A soft outer body is wanted for the cable end of a small round connector. People hold it while they turn the coupling nut, often with a poor view, and line up the key by it. One design serves both halves, so 10,000 a year.

All positions are behind its front face:
- Insulator neck, 12.5 mm, from 0 to 5. A groove 2 mm wide and 0.4 deep is centred at 2.5, broken by two 2 mm ribs.
- Inner seal, 11.2 mm across from 5 to 27, tapering to 8 at 31.
- Rope: two twisted strands, 6 mm over all, 20 mm lay, etched. A 0.9 mm wire lies in each of the two grooves between them, its centre 1.8 mm from the rope's axis. At 31 the strands lie side by side, square to the key's direction.
- The nut's lip, 12.9 mm bore, rests on the front face.
- Pull of 50 N on the rope, and repeated bending.
- No longer than 60 mm; passes a 25 mm hole.
- Wet floors, -10 to 70 °C.

TPU, insert moulded over neck, seal and rope, suits something that must grip, flex and bond. It flows into the neck's groove, whose 13.6 mm² face carries 50 N at about 3.7 MPa, and round the ribs, which stop it turning. At the rear it fills the rope's twist.

The length follows from the lay. The tool has to shut where the strands lie side by side in its parting, so I end the body one lay behind the seal, at 51 mm.

The grip is 16.8 mm across, leaving 2.8 mm over the seal, with four shallow grooves and a raised arrow on the key's side. A cone leads down to a 12.6 mm neck. Two rows of four slots, 2.3 mm wide, let it bend; they leave 1 mm over the rope and open along the tool's pull. A 14.6 mm bead finishes the end.

The part in CadQuery (millimetres):

```python
"""Overmould. z = 0 is the front face and +z points to the mate, so positions behind the face are negative; the key is at +y."""

import math
import cadquery as cq

DRAFT = 0.6
ROPE_D = 6
STRAND_D = 3.7  # the strands flatten against each other; they are drawn round and overlapping
STRAND_R = (ROPE_D - STRAND_D) / 2
WIRE_D, WIRE_R = 0.9, 1.8  # the wires lie below the crests
LAY, STEP = 20, 2.5
STRAND_ANGLES, WIRE_ANGLES = (90, 270), (0, 180)
OPEN_Z = -31
OPEN_L = 10
NECK_D = 12.5
TAIL_Z = -5
FEMALE_CUP_Z = 6.5
LOCK_Z, LOCK_W, LOCK_DEPTH, LOCK_RIB = -2.5, 2, 0.4, 2  # the groove that the overmould fills
SEAL_D, SEAL_Z, SEAL_END_D = 11.2, -27, 8
SEAL_END_Z = OPEN_Z  # here, as at the boot's end, the strands lie side by side in the tool's parting
GRIP_D, GRIP_Z = 16.8, -29
BOOT_D, BOOT_Z, END_Z = 12.6, -34.5, -51
BEAD_D, BEAD_L, BEAD_STEP = 14.6, 2.5, (0.4, 0.7)
GROOVE_ZS, GROOVE_R, GROOVE_DEPTH = (-16.5, -19, -21.5, -24), 0.5, 0.3
SLOT_ZS, SLOT_W, SLOT_FLOOR_D, BRIDGE_W = (-40.7, -46), 2.3, 8, 2.6
ARROW = [(0, -2.7), (2.2, -5.8), (1, -5.8), (1, -8.8), (-1, -8.8), (-1, -5.8), (-2.2, -5.8)]
ARROW_H = 0.3


def opened(z):
    """How far the lay is opened out, from 0 to 1."""
    return min(max((z - OPEN_Z) / OPEN_L, 0), 1)


def twist_at(z):
    return 360 / LAY * (max(OPEN_Z - z, 0) + OPEN_L / 2 * (1 - opened(z)) ** 2)


def slant(r):
    return math.degrees(math.atan(2 * math.pi * r / LAY))


def rope_room(z0, z1):
    """The room that the closed rope takes in a connector between two levels."""
    outline = cq.Sketch()
    for d, r, angles in ((STRAND_D, STRAND_R, STRAND_ANGLES), (WIRE_D, WIRE_R, WIRE_ANGLES)):
        places = [
            cq.Location((0, 0, 0), (0, 0, 1), angle + twist_at(z0)) * cq.Location((r, 0, 0))
            for angle in angles
        ]
        outline = outline.push(places).ellipse(d / 2, d / 2 / math.cos(math.radians(slant(r)))).reset().clean()
    return (
        cq.Workplane("XY", origin=(0, 0, z0))
        .placeSketch(outline)
        .twistExtrude(z1 - z0, 360 * (z0 - z1) / LAY)
    )


def overmould_outside():
    # four slots at one level, widening outwards
    flare = BOOT_D / 2 * math.tan(math.radians(2 * DRAFT))
    slots = (
        cq.Workplane("XZ", origin=((BRIDGE_W + BOOT_D) / 2, -BRIDGE_W / 2, 0))
        .rect(BOOT_D, SLOT_W)
        .workplane(offset=BOOT_D / 2)
        .rect(BOOT_D + 2 * flare, SLOT_W + 2 * flare)
        .loft()
        .mirror("YZ", union=True)
        .mirror("XZ", union=True)
        .cut(cq.Workplane("XY").cylinder(-2 * END_Z, SLOT_FLOOR_D / 2))
    )
    arrow = (
        cq.Workplane("XZ")
        .polyline(ARROW)
        .close()
        .extrude(-GRIP_D)
        .intersect(cq.Workplane("XY").cylinder(-2 * END_Z, GRIP_D / 2 + ARROW_H))
    )
    half = (
        cq.Sketch()
        .polygon([
            (0, END_Z), (BEAD_D / 2, END_Z), (BEAD_D / 2, END_Z + BEAD_L), (BOOT_D / 2, END_Z + BEAD_L), (BOOT_D / 2, BOOT_Z),
            (GRIP_D / 2, GRIP_Z), (GRIP_D / 2, 0), (0, 0), (0, END_Z),
        ])
        .vertices(cq.selectors.BoxSelector((BOOT_D / 2 + 0.1, END_Z - 1, -1), (GRIP_D, 1, 1)))
        .fillet(0.7)
        .reset()
        .push([(BOOT_D / 2, END_Z + BEAD_L)])
        .rect(2 * BEAD_STEP[0], 2 * BEAD_STEP[1])
        .reset()
        .clean()
        .push([(GRIP_D / 2 + GROOVE_R - GROOVE_DEPTH, z) for z in GROOVE_ZS])
        .circle(GROOVE_R, mode="s")
        .reset()
        .clean()
    )
    body = cq.Workplane("XZ").placeSketch(half).revolve(360, (0, 0, 0), (0, 1, 0)).union(arrow)
    for z in SLOT_ZS:
        body = body.cut(slots.translate((0, 0, z)))
    return body


def sealed_end():
    """What the overmould is moulded round: the tail, the inner seal and the rope."""
    # a broken groove locks the overmould against pull and twist
    lock = (
        cq.Workplane("XY", origin=(0, 0, LOCK_Z))
        .circle(NECK_D)
        .circle(NECK_D / 2 - LOCK_DEPTH)
        .extrude(LOCK_W / 2, both=True)
        .cut(cq.Workplane("XY", origin=(0, 0, LOCK_Z)).box(2 * NECK_D, LOCK_RIB, LOCK_W))
    )
    return (
        cq.Workplane("XZ")
        .polyline([
            (0, FEMALE_CUP_Z), (NECK_D / 2, FEMALE_CUP_Z), (NECK_D / 2, TAIL_Z), (SEAL_D / 2, TAIL_Z), (SEAL_D / 2, SEAL_Z),
            (SEAL_END_D / 2, SEAL_END_Z), (0, SEAL_END_Z),
        ])
        .close()
        .revolve(360, (0, 0, 0), (0, 1, 0))
        .cut(lock)
        .union(rope_room(END_Z - STEP, SEAL_END_Z + 1))
    )


outside, insert = overmould_outside(), sealed_end()
result = outside.cut(insert)
```
